In a drone arm's folding joint, disc springs must press on a friction washer through the cheek of a fork, and this part carries their 740 N. Measured outward from the washer's face, the cheek starts at 0.5 mm, has a 7 mm reamed bore up to 5 mm, then a groove 7.5 mm wide up to its outside at 6.5 mm. A 5 mm shoulder screw runs through the middle, pulls sideways with about 330 N in flight and must be guided here. The springs are 12 mm wide with a 5.2 mm hole. The part has to follow the washer as it wears, turn with the fork and never with the washer, and resist rain; 1,600 a year.

The springs are wider than the cheek's bore, so their force needs a headed sleeve to reach the washer. I turn it from stainless 303, which doesn't rust in its bore and stick there.

The shank is 6.97 mm, a sliding fit in the 7 mm bore, and is reamed 5 mm for the screw. It is narrowest at the rubbing face, where the chamfer leaves 14.3 mm²; that carries 740 N at 52 MPa.

At 7 mm long, the sleeve stands 0.5 mm out of the cheek, so the springs press on it and not on the fork. The head is 11 mm wide and 1.5 mm thick. Its underside stays 0.5 mm above the groove's floor, and that gap is the travel for wear.

Two flats, 7.4 mm apart, are milled on the head. They sit in the 7.5 mm groove and keep the sleeve from turning with the washer, so the washer rubs on the face meant for it.

The model, in FreeCAD:

```python
"""Brake sleeve. Slides in the fork's cheek and guides the shoulder screw there; its flats keep it from turning with the washer."""

import FreeCAD as App
import Part
from FreeCAD import Vector

PIVOT_HOLE = 5
BRAKE_SLEEVE = (7, 7)
BRAKE_HEAD = (11, 1.5)
BRAKE_FLATS = 7.4


def turned(points):
    """Revolves (radius, z) points about Z."""
    # Starting on +Y puts the head's seam where the flats cut it away
    corners = [Vector(0, r, z) for r, z in points]
    profile = Part.Face(Part.makePolygon(corners + corners[:1]))
    return profile.revolve(Vector(0, 0, 0), Vector(0, 0, 1), 360)


def brake_sleeve_outside():
    """From the face that rubs, up to the head."""
    r, length, (head, thick) = BRAKE_SLEEVE[0] / 2 - 0.015, BRAKE_SLEEVE[1], BRAKE_HEAD
    return [(r - 0.2, 0), (r, 0.2), (r, length - thick), (head / 2, length - thick), (head / 2, length)]


sleeve = turned([(PIVOT_HOLE / 2, 0), *brake_sleeve_outside(), (PIVOT_HOLE / 2, BRAKE_SLEEVE[1])])

# Only the flats touch the sleeve; the box stands 1 mm clear on the other sides
flats = Part.makeBox(
    BRAKE_HEAD[0] + 2, BRAKE_FLATS, BRAKE_SLEEVE[1] + 2,
    Vector(-BRAKE_HEAD[0] / 2 - 1, -BRAKE_FLATS / 2, -1),
)

result = sleeve.common(flats)
Part.show(result)
```
